To fold a drone's landing leg, the user hooks one finger on each end of a sprung cross pin and pulls it 6 mm sideways to its length, against 5 to 10 N. We need the grip for the pin's ends, 480 a year.

Take the pin's end shoulder as datum. The pin is 4.94 mm wide there and carries an M3 stud 6 mm long, the first 1.1 of it a plain neck. The shoulder stands 2 mm outside the leg's flat side. The pin slides in a slot in that side, 5 mm wide and 12.5 long, and must never slip out endwise. Users may wear thin gloves, and the part gets knocked in transport. Outward from the pin's ends there is free space. The leg's pivot lies 16 mm from the pin's axis, on the side where the fingers hook: on one flat its screw head, 10 mm wide and 4.5 high, and on the other an M5 nut, with the screw's end 9.5 mm outside the flat. On the pin's other side, 11 mm from its axis at rest, the leg steps out by 5 mm.

A finger pulling sideways on a plain peg tends to slide off its end. I therefore make a small mushroom: a 7 mm stem with an 11 mm head, 22 mm tall in all. The head flares from the stem at 45°, with no sharp step against the fingertip. The pivot's screw sets the length. Its end stands 9.5 mm outside the flat, only 10 mm from the stem, and a gloved fingertip is some 14 mm thick. On a button 12 mm tall the straight stem would end just as far out, and the finger wouldn't get in behind the head. At 22 mm, 17.5 mm of straight stem plus the 2 mm gap to the leg makes 19.5 mm, which leaves 10 mm beyond the screw's end. A round fingertip that just clears the screw touches the stem 7 mm beyond it, 3 mm short of the flare.

The stem is wider than the 5 mm slot, so it also keeps the pin from slipping out. The M3 thread is 7 mm deep, 1 more than the stud, and the button tightens on the pin's shoulder instead of bottoming in the hole. It is set with medium thread locker, since a button that shakes loose would let the pin slip out.

It is round all over, so it is turned from 6061 bar and drilled and tapped on the lathe. The finger's 10 N act 14.5 mm out from the pin's shoulder and stress the stem's bored root by some 6 MPa, so strength isn't a concern in use. Transport is harder on it: a knock on the head has a lever of 22 mm on the M3 stud, where a 12 mm button would have 12, so little more than half the force bends it. A button that stands askew must be changed with its pin before the next flight, since a broken stud would let the pin slip out.

The model, in build123d:

```python
"""Latch button. A fingertip hooks its stem, behind the flared head."""

from build123d import *

PITCH = {2.5: 0.45, 3: 0.5, 5: 0.8}
LEAD_IN = 0.5  # chamfer round the head's outer edge
LATCH_STUD = 6
BUTTON_D, BUTTON_H, BUTTON_STEM, BUTTON_RIM, BUTTON_THREAD = 11, 22, 7, 2.5, LATCH_STUD + 1  # tall enough for a gloved fingertip beyond the pivot screw's end
FLIP = Rot(180, 0, 0)


def turned(profile):
    """The half section (radius, z) of a round piece."""
    with BuildSketch(Plane.XZ) as section:
        with BuildLine():
            Polyline(*profile, close=True)
        make_face()
    return section.sketch


def tap_drill_depth(d, thread):
    return thread + 2 * PITCH[d]


def blind_thread(d, thread):
    """What a blind tapped hole takes away, from z = 0 down."""
    r, deep = (d - PITCH[d]) / 2, tap_drill_depth(d, thread)
    with BuildPart() as hole:
        revolve(turned([(0, 0), (d / 2, 0), (d / 2, -thread), (r, -thread), (r, -deep), (0, -deep - 0.6 * r)]), Axis.Z)
    return hole.part


r, stem, rim = BUTTON_D / 2, BUTTON_STEM / 2, BUTTON_H - BUTTON_RIM
with BuildPart() as button:
    revolve(turned([(0, 0), (stem - 0.3, 0), (stem, 0.3), (stem, rim - r + stem), (r, rim), (r, BUTTON_H - LEAD_IN), (r - LEAD_IN, BUTTON_H), (0, BUTTON_H)]), Axis.Z)
    with Locations(FLIP):
        add(blind_thread(3, BUTTON_THREAD), mode=Mode.SUBTRACT)

result = button.part
```
